Cables rise through the middle of a robot's swing axis, past a gear room full of grease, and something must keep the two apart. It is fixed to the base, under a roof with three M5 threads on a 73 mm circle and a 60 mm bore, 16.5 mm long. Measured up from that roof, a rotary lip seal for a 60 mm shaft runs at 133 to 141 mm, and the turret's deck lies at 163. The turning reducer around it has a 64 mm bore. Three bundles of 20, 18 and 16 mm pass inside with a plastic liner about 2 mm thick. The turret swings ±165° at up to 38 rpm. Yearly need: 800.

The seal sets the outside at 60 mm, and the cables want all the bore they can get. A 52 mm bore leaves a 4 mm wall, and 48 mm inside the liner. The three bundles lie in a 44 mm circle, so they pass freely. Outside, 2 mm remains to the turning reducer.

I turn it from C45 hollow bar, because the lip rubs on it, and blacken it. It stands 168 mm above the roof, 5 mm over the deck, so spilt grease can't run in. The top tapers to 57 mm over 4 mm to lead the seal on without cutting its lip.

An 86 × 6 mm flange with three 5.5 mm holes screws up under the roof. A groove 1.5 mm deep and 2.7 wide, 10 mm above the flange, holds an O-ring inside the base's bore, where grease would otherwise creep down. Both mouths of the bore are chamfered.

The part in CadQuery (millimetres):

```python
"""Cable tube."""

import cadquery as cq

O_RING_SEAT = 1.5  # for a cord of 2
CLEAR = {3: 3.4, 4: 4.5, 5: 5.5, 6: 6.6, 8: 9, 10: 11, 12: 13.5, 16: 18}

BASE_ROOF_Z = 110
TUBE_D, TUBE_BORE, TUBE_FLANGE, TUBE_PCD = 60, 52, 86, 73
DECK_Z = 273

SLIP = 0.03  # off a shaft that slides into its seat
TUBE_L = DECK_Z + 5 - BASE_ROOF_Z
TUBE_GROOVE = (TUBE_D - 2 * O_RING_SEAT, 10, 12.7)  # diameter, from, to

# (diameter, z) corners
outside = [(TUBE_FLANGE, -6), (TUBE_FLANGE, 0), (TUBE_D - SLIP, 0), (TUBE_D - SLIP, TUBE_L - 4), (TUBE_D - 3, TUBE_L)]
inside = [(TUBE_BORE + 4, -6), (TUBE_BORE, -4), (TUBE_BORE, TUBE_L - 1), (TUBE_BORE + 2, TUBE_L)]

tube = (
    cq.Workplane("XZ")
    .polyline([(d / 2, z) for d, z in outside + inside[::-1]])
    .close()
    .revolve(360, (0, 0), (0, 1))
)

tube_holes = (
    cq.Workplane("XY", origin=(0, 0, -6))
    .polarArray(TUBE_PCD / 2, 0, 360, 3)
    .circle(CLEAR[5] / 2)
    .extrude(6)
)

root, low, high = TUBE_GROOVE
groove = (
    cq.Workplane("XY", origin=(0, 0, low))
    .circle((TUBE_D + 2) / 2)
    .circle(root / 2)
    .extrude(high - low)
)

result = tube.cut(tube_holes).cut(groove)
```
